A small roller tensions the encoder belt on each side of a tracked robot, and this piece holds the roller's bearing off the lever that carries it. The lever's face is the datum, with an M5 thread square to it; the near face of the 625 bearing (5 × 16 × 5 mm, inner ring 8.5 across) must sit at 5.15 to bring the roller into the belt's plane. The roller turns with the bearing's outer ring, starts 2.65 from the lever and has a 12 mm opening on that side. Allow 20 N from the belt, with some dirt about; ten a year.

Only the bearing's inner ring may be touched, so the post has to be smaller than 8.5. Drawn aluminium bar of 7.938 fits that as it comes, and leaves 2 mm all round inside the roller's 12 mm opening.

The post is a plain sleeve on the M5 screw that holds the bearing: 5.1 bore, 5.15 long. The screw clamps inner ring, post and lever into one stack, and the roller runs free on the outer ring. Its length sets how far out the roller runs, so both ends are faced.

At 20 N the bearing's middle, 7.65 from the lever, brings a moment of only 0.15 N m, which the clamped stack takes without effort. Aluminium needs no plating here. The work is drilling, facing and a 0.3 chamfer at each end.

CAD program (CadQuery, mm):

```python
"""Roller post."""

import cadquery as cq

HEAVY = 6.35
LEAD_IN = 0.3
HULL_X = 125
SLEEVE_BORE = 5.1
PULLEY_X = 129
PULLEY_HUB_L = 5
PULLEY_W = 9
BELT_X = PULLEY_X + PULLEY_HUB_L + PULLEY_W / 2
ROLLER_LIP = 2.5
ROLLER_X = BELT_X - PULLEY_W / 2
POST_D, POST_L = 7.938, ROLLER_X + ROLLER_LIP - HULL_X - HEAVY


def sleeve(outside, bore, length):
    return (
        cq.Workplane("XY")
        .circle(outside / 2)
        .extrude(length)
        .faces("<Z or >Z")
        .edges()
        .chamfer(LEAD_IN)
        .faces(">Z")
        .workplane()
        .hole(bore)
    )


post = sleeve(POST_D, SLEEVE_BORE, POST_L)

result = post
```
